Behind this cover are the servo drives of a floor-standing machine. It closes one side opening of the cabinet and carries a cooling fan and the mains switch. The datum is the opening's middle, seen from outside; the machine's front is to the right.
- The opening is 392 mm wide and 538 mm high, between profiles whose outer faces the cover should meet flush.
- Four M5 threaded blocks sit at ±184 across and ±253 up. Each is 18 mm high, fills the space up to 20 mm from the upright beside it and has its face 1.5 mm behind the profiles' outer faces.
- The snap-in fan has a 124.8 mm square body, centred 130 mm below the datum. Its clips suit sheet of 1 to 2 mm.
- The switch's 5 mm square shaft is 100 mm to the left and 205 mm up, with four M4 screws on a 36 mm square.
- An earth strap from the right upright ends on an M5 weld stud behind the cover, 166 mm to the right of the datum and level with it.
- It must come off for service from outside.
- 40 a year.

At 40 a year a laser-cut, folded steel panel needs no die. DC01 folds well, and 1.5 mm suits the fan's clips and brings the face flush with the profiles. The sheet measures 390 x 536 mm, which leaves 1 mm all round for the coat and for an opening slightly out of square.

Top and bottom edges are folded back 15 mm to stiffen the sheet. The sides stay flat, because a fold there would run into the threaded blocks. The blocks' ends stay 4.5 mm clear of the folds.

Four 5.5 mm holes take the M5 screws from outside. The fan gets a 125.2 mm square cut-out, 0.2 mm clear on each side while the steel is bare. Powder coat adds about 0.08 mm to each edge, so the cut-out measures about 125 mm when coated and leaves 0.12 mm. Cut 125 mm square, it would leave only 0.02 mm. The switch's shaft measures 7.1 mm across its corners and turns freely in a 12 mm hole, with four 4.5 mm holes round it. Powder coat protects the steel. It also insulates, and the cover carries the mains switch. So the earth stud, a bought part that the program doesn't draw, is welded on before coating, and its thread and flange are masked to keep them bare for the strap.

The part in build123d (millimetres):

```python
"""Left front panel.

The origin is the opening's middle, level with the profiles' outer faces. Seen from outside, x runs to the right and y up; +z, called UP here, points outward.
"""

from build123d import *

RIGHT, BACK, UP = Vector(1, 0, 0), Vector(0, 1, 0), Vector(0, 0, 1)
DOWN = -UP
SIDES = (-1, 1)
CUT = Mode.SUBTRACT


def grid(dx, dy, z=0.0, x=0.0, y=0.0):
    """The four corners of a rectangle about (x, y)."""
    return [Vector(x + i * dx / 2, y + k * dy / 2, z) for i in SIDES for k in SIDES]


CLEAR = {3: 3.4, 4: 4.5, 5: 5.5, 6: 6.6, 8: 9, 10: 11, 12: 13}
BAR = 40
HALF = BAR / 2
FRAME_Z = 90
TABLE_Z, TABLE_T = 720, 12
DECK_Z = TABLE_Z - TABLE_T
MULLION_Y = 452
SHEET = 1.5
BEND_R = 1.5
GAP = 1
HEM = 15
FOLD = SHEET + BEND_R
BLOCK_REACH, BLOCK_INSET = 12, 16
BAY_ZS = (FRAME_Z + BAR, DECK_Z - BAR)
FRONT_BAY = (BAR, MULLION_Y - HALF)
FAN_AT = Vector(0, -130)
FAN_CUT = (125.2, 125.2)  # about 125 when coated
MAIN_SWITCH_AT = Vector(-100, 205)
MAIN_SWITCH_BOLTS = grid(36, 36)


def at(point, z=UP, x=None):
    """A place whose z axis points along z."""
    z = Vector(z)
    return Location(Plane(point, x_dir=x or (BACK if abs(z.X) > 0.999 else RIGHT - z * z.X), z_dir=z))


def middle(span):
    return (span[0] + span[1]) / 2


def extent(span):
    return span[1] - span[0]


def about(size, centre=0.0):
    return centre - size / 2, centre + size / 2


def inset(span, by):
    return span[0] + by, span[1] - by


def block(xs, ys, zs, mode=Mode.ADD):
    with Locations((middle(xs), middle(ys), middle(zs))):
        Box(abs(extent(xs)), abs(extent(ys)), abs(extent(zs)), mode=mode)


def rods(d, starts, way, length, mode=Mode.ADD):
    with Locations([at(p, way) for p in starts]):
        Cylinder(d / 2, length, align=(Align.CENTER, Align.CENTER, Align.MIN), mode=mode)


def holes(d, starts, way, depth):
    rods(d, starts, way, depth, CUT)


def outline(points):
    """A face through points (u, v) or (u, v, corner radius)."""
    face = Face(Wire.make_polygon([p[:2] for p in points]))
    for u, v, radius in (p for p in points if len(p) == 3 and p[2]):
        face = face.fillet_2d(radius, [face.vertices().sort_by_distance((u, v, 0))[0]])
    return face


def prism(points, span, plane=Plane.XY, mode=Mode.ADD):
    extrude(plane.offset(span[0]) * outline(points), extent(span), dir=plane.z_dir, mode=mode)


def bent(points, span, plane, t=SHEET):
    """Folded sheet: points follow its outer face and turn left at each bend."""
    ways = [(Vector(b) - Vector(a)).normalized() for a, b in zip(points, points[1:])]
    normals = [UP.cross(w) for w in (ways[0], *ways, ways[-1])]
    inner = [Vector(p) + (a + b) * (t / (1 + a.dot(b))) for p, a, b in zip(points, normals, normals[1:])]
    bends = [0, *[1] * (len(points) - 2), 0]
    outside = [(*p, (BEND_R + t) * k) for p, k in zip(points, bends)]
    prism(outside + [(p.X, p.Y, BEND_R * k) for p, k in zip(inner, bends)][::-1], span, plane)


def flange(a, b, height):
    """Folds the edge a-b of a sheet toward -z; the sheet lies left of the edge, its face on z = 0."""
    a, b = Vector(a), Vector(b)
    along = (b - a).normalized()
    bent([(FOLD + 1, 0), (0, 0), (0, -height)], (0, (b - a).length), Plane(a, x_dir=UP.cross(along), z_dir=along))


def tray(xs, ys, height, sides=True):
    """A panel with its face on z = 0, flanged at top and bottom, and at the sides if asked."""
    (x0, x1), (y0, y1) = inset(xs, FOLD * sides), inset(ys, FOLD)
    block((x0, x1), (y0, y1), (-SHEET, 0))
    flange((x0, ys[0]), (x1, ys[0]), height)
    flange((x1, ys[1]), (x0, ys[1]), height)
    if sides:
        flange((xs[1], y0), (xs[1], y1), height)
        flange((xs[0], y1), (xs[0], y0), height)


def panel_bolts(xs, ys, by=BLOCK_INSET):
    return grid(extent(xs) - 2 * BLOCK_REACH, extent(ys) - 2 * by)


def screwed_panel(xs, ys, by=BLOCK_INSET):
    tray(about(extent(xs) - 2 * GAP), about(extent(ys) - 2 * GAP), HEM, sides=False)
    holes(CLEAR[5], panel_bolts(xs, ys, by), DOWN, SHEET)


def cut_out(centre, size):
    block(about(size[0], centre.X), about(size[1], centre.Y), (-SHEET, 0), CUT)


with BuildPart() as p:
    screwed_panel(FRONT_BAY, BAY_ZS)
    cut_out(FAN_AT, FAN_CUT)
    holes(12, [MAIN_SWITCH_AT], DOWN, SHEET)
    holes(CLEAR[4], [MAIN_SWITCH_AT + b for b in MAIN_SWITCH_BOLTS], DOWN, SHEET)

result = p.part
```
